Three hand screws on a band saw share one knob: the fence's lock, the guide post's lock and the adjuster that tracks the blade.

- Each knob turns a steel M8 hexagon-head screw, with a head 13 mm across flats and 5.3 mm high. Two screws are 45 mm long under the head and must project 19 mm from the knob. The third is 70 mm long and must project 44 mm.
- Nuts and castings round the screw end as little as 4 mm from the knob. Fingers must still get behind its grip.
- The locks are tightened and loosened with one bare or gloved hand, often with dusty fingers.
- The screw must never spin or pull out of the knob.
- Dry workshop, years of use.
- Three per saw make 4,500 a year.

What matters here is grip, and a screw that cannot spin in its knob. The knob is bakelite moulded round the screw. The hexagon head locks it against turning and pulling out, and this hard plastic hardly creeps under a tightened screw. One mould serves both screw lengths, because each lies 26 mm deep.

The grip is about 58 mm across, with three finger hollows some 4 mm deep, so torque does not depend on friction with dusty skin. It stands on a stalk 21 mm thick that holds its lower edge 14 mm above the knob's end. With the 4 mm to the nearest nut, fingers have about 18 mm behind it.

A solid knob of this size would be slow to cure and could crack or sink. A ring-shaped hollow from below therefore separates the stalk from the grip. A 3 mm recess thins the top and leaves 3.7 mm over the screw's head. The stalk tapers by about 1 degree to leave the mould.

CAD program (OpenSCAD, mm):

```openscad
// Lobe knob.

$fn = 192;
eps = 0.01;

KNOB_GRIP = 26;
LOBE_KNOB = [58, 38, KNOB_GRIP];
LOCK_BOLT = 45;
BOLT_D = 8;
FLATS = 13;
BOLT_HEAD_H = 5.3;
ARC_STEPS = 24;

function unit(v) = v / norm(v);

// Arc of radius r in the convex corner p between a and b, counterclockwise.
function fillet(a, p, b, r) =
    let (
        back = unit(a - p),
        on = unit(b - p),
        half = acos(back * on) / 2,
        centre = p + unit(back + on) * r / sin(half),
        start = p + back * r / tan(half) - centre,
        from = atan2(start.y, start.x)
    )
    [for (i = [0 : ARC_STEPS])
        let (angle = from + (180 - 2 * half) * i / ARC_STEPS)
        centre + r * [cos(angle), sin(angle)]];

// A closed outline through corners [u, v] or [u, v, radius].
function outline(corners) =
    let (n = len(corners), points = [for (c = corners) [c[0], c[1]]])
    [for (k = [0 : n - 1])
        each len(corners[k]) > 2
            ? fillet(points[(k + n - 1) % n], points[k], points[(k + 1) % n], corners[k][2])
            : [points[k]]];

// Corners [r, z] revolved about z.
module turned(profile) {
    rotate_extrude() polygon(outline(profile));
}

module hex_head(flats, high) {
    r = flats / 2;
    intersection() {
        turned([[0, 0], [r, 0], [1.2 * r, 0.16 * r], [1.2 * r, high - 0.16 * r], [r, high], [0, high]]);
        translate([0, 0, -eps])
            linear_extrude(high + 2 * eps) circle(r / cos(30), $fn = 6);
    }
}

module hex_bolt(d, length, lead = 0.5) {
    hex_head(FLATS, BOLT_HEAD_H);
    turned([[0, -length], [d / 2 - lead, -length], [d / 2, lead - length], [d / 2, eps], [0, eps]]);
}

function knob_waist(d, high) = high - 0.22 * d;

// Cushion knob with three finger hollows in its rim, moulded over an M8 bolt.
module lobe_knob(d, high, grip) {
    r = d / 2;
    waist = knob_waist(d, high);
    dish = 0.23 * d;
    neck = waist - (high - waist) * 1.15 * r / (1.75 * r - dish);

    difference() {
        union() {
            difference() {
                turned([[0, neck], [0.6 * r, neck], [1.75 * r, waist, 0.18 * d], [dish, high], [0, high]]);
                for (angle = [60, 180, 300])
                    rotate(angle) translate([2.26 * r, 0, waist])
                        turned([[0, -r], [1.55 * r, -r], [1.4 * r, 0], [1.55 * r, r], [0, r]]);
                turned([[0, 0], [0.58 * r, 0], [0.54 * r, high - 10, 2], [0, high - 10]]);
                turned([[0, high - 3], [dish - 0.8, high - 3, 0.5], [dish - 0.3, high + 1], [0, high + 1]]);
            }
            turned([[0, 0], [0.18 * d, 0], [0.19 * d, high - 9], [0, high - 9]]);
        }
        translate([0, 0, grip]) hex_bolt(BOLT_D, LOCK_BOLT);
    }
}

lobe_knob(LOBE_KNOB[0], LOBE_KNOB[1], LOBE_KNOB[2]);
```
